The rear caster of a cleaning robot sits lower than the frame, and a short post has to bridge the gap. Take the caster's stem axis as datum. Below is a steel foot plate, 70 mm wide, which reaches 39 mm ahead of the axis and 25 mm behind it; its top is 195 mm over the floor. Above is the steel base plate, with its underside at 258 mm. An M12 nut, 18 mm across flats, stands on the foot plate on the axis, and a spanner must reach it from behind. Two M4 screws go up through the base plate, 38 mm to either side of the axis and 1 mm ahead of it; their heads, 7 mm wide, bear on its underside. The caster pushes up with at most 190 N, through a wheel that trails 30 mm behind the axis. When its wheel meets a sill it also pushes back with 150 N, 37.5 mm over the floor, and shocks can triple both. Expect splashes of dirty water. One per robot, 300 a year.

A channel that stands round the nut and is open to the rear does the whole job in one piece. I bend it from 3 mm S235: a 54 mm web ahead of the nut, and two flanges that run back past the stem axis. Inside it is 60 mm wide, so a spanner can turn on the nut.

The sill governs. At the base plate its push gives 150 × (258 − 37.5) = 33 N m. The wheel trails 37.5 mm behind the middle of the flanges, so the upward push adds 190 × 37.5 = 7 N m, which makes 40. The flanges alone, taken as two strips 3 × 45 mm, give 2 × 3 × 45² / 6 = 2,025 mm³, hence 20 MPa. The upward push itself adds 190 / (2 × 3 × 45) = 0.7, so it is 21 MPa, or 62 in a triple shock. Thinner sheet would carry it too, but 3 mm is easier to weld to thicker plates.

Both ends are cut square, 63 mm apart, and welded to foot and base. At the base the flanges are welded on the inside only, because the screw heads stand just 1.5 mm from their outer faces. Powder coat over the finished frame keeps the dirty water off.

The model, in build123d:

```python
"""Caster post. +x is forward and z is the height over the floor; the caster's stem axis stands at x = -306, y = 0."""

import math
from build123d import *

SIDES = (-1, 1)  # right, left
X, Y, Z = Vector(1, 0, 0), Vector(0, 1, 0), Vector(0, 0, 1)
BASE_Z = 258
POST_T = 3
REAR_CASTER = dict(x=-306, wheel=75, width=36, trail=30, crown=91, height=190, race=58)  # M12 stem
CASTER_PLATE = 5


def outline(points, radius=0, inset=0):
    """A face through corners (u, v) or (u, v, radius), counter-clockwise, drawn in by inset."""
    corners, edges = [Vector(p[:2]) for p in points], []
    ends = []
    for k, p in enumerate(points):
        a, b = (corners[k] - corners[k - 1]).normalized(), (corners[(k + 1) % len(points)] - corners[k]).normalized()
        left_a, left_b, bend = Z.cross(a), Z.cross(b), math.atan2(a.cross(b).Z, a.dot(b))
        corner = corners[k] + (left_a + left_b) * (inset / (1 + left_a.dot(left_b)))
        r = p[2] if len(p) > 2 else radius
        r = max(r - math.copysign(1, bend) * inset, 0) if r and abs(bend) > 1e-6 else 0
        back = r * math.tan(abs(bend) / 2)
        ends.append((corner - a * back, corner + b * back))
        if r:
            edges.append(Edge.make_tangent_arc(ends[-1][0], a, ends[-1][1]))
    edges += [Edge.make_line(p[1], q[0]) for p, q in zip(ends, ends[1:] + ends[:1]) if (p[1] - q[0]).length > 1e-6]
    face = Face(Wire(edges))
    return face if face.normal_at().Z > 0 else -face


def oblong(length, width, radius=0, at=(0, 0)):
    return outline([(at[0] + u * length / 2, at[1] + v * width / 2) for u, v in ((-1, -1), (1, -1), (1, 1), (-1, 1))], radius)


def fold(plane, width, t, angle, face=None, radius=None):
    """Bends the sheet in hand across the plane's y axis, up for a positive angle, on an inside radius of t unless given, and adds the flange. Gives the flange's plane."""
    radius = radius or t
    hinge = Axis(plane.from_local_coords((0, 0, t + radius if angle > 0 else -radius)), plane.y_dir * -math.copysign(1, angle))
    end = Face(Wire.make_polygon([plane.from_local_coords((0, v * width / 2, w)) for v, w in ((-1, 0), (1, 0), (1, t), (-1, t))]))
    add(Solid.revolve(end, abs(angle), hinge))
    turned = lambda v: v.rotate(Axis((0, 0, 0), hinge.direction), abs(angle))
    after = Plane(hinge.position + turned(plane.origin - hinge.position), turned(plane.x_dir), turned(plane.z_dir))
    if face:
        extrude(after * face, t, after.z_dir)
    return after


def tongue(length, width, radius=0):
    """A flange that starts at its bend."""
    return outline([(0, -width / 2), (length, -width / 2, radius), (length, width / 2, radius), (0, width / 2)])


t, low = POST_T, REAR_CASTER["height"] + CASTER_PLATE
with BuildPart() as piece:
    extrude(Plane.YZ.offset(REAR_CASTER["x"] + 30) * oblong(54, BASE_Z - low, 0, (0, (BASE_Z + low) / 2)), t)
    for s in SIDES:
        fold(Plane((REAR_CASTER["x"] + 30, s * 27, (BASE_Z + low) / 2), Y * s, X), BASE_Z - low, t, -90, tongue(42, BASE_Z - low))

result = piece.part
```
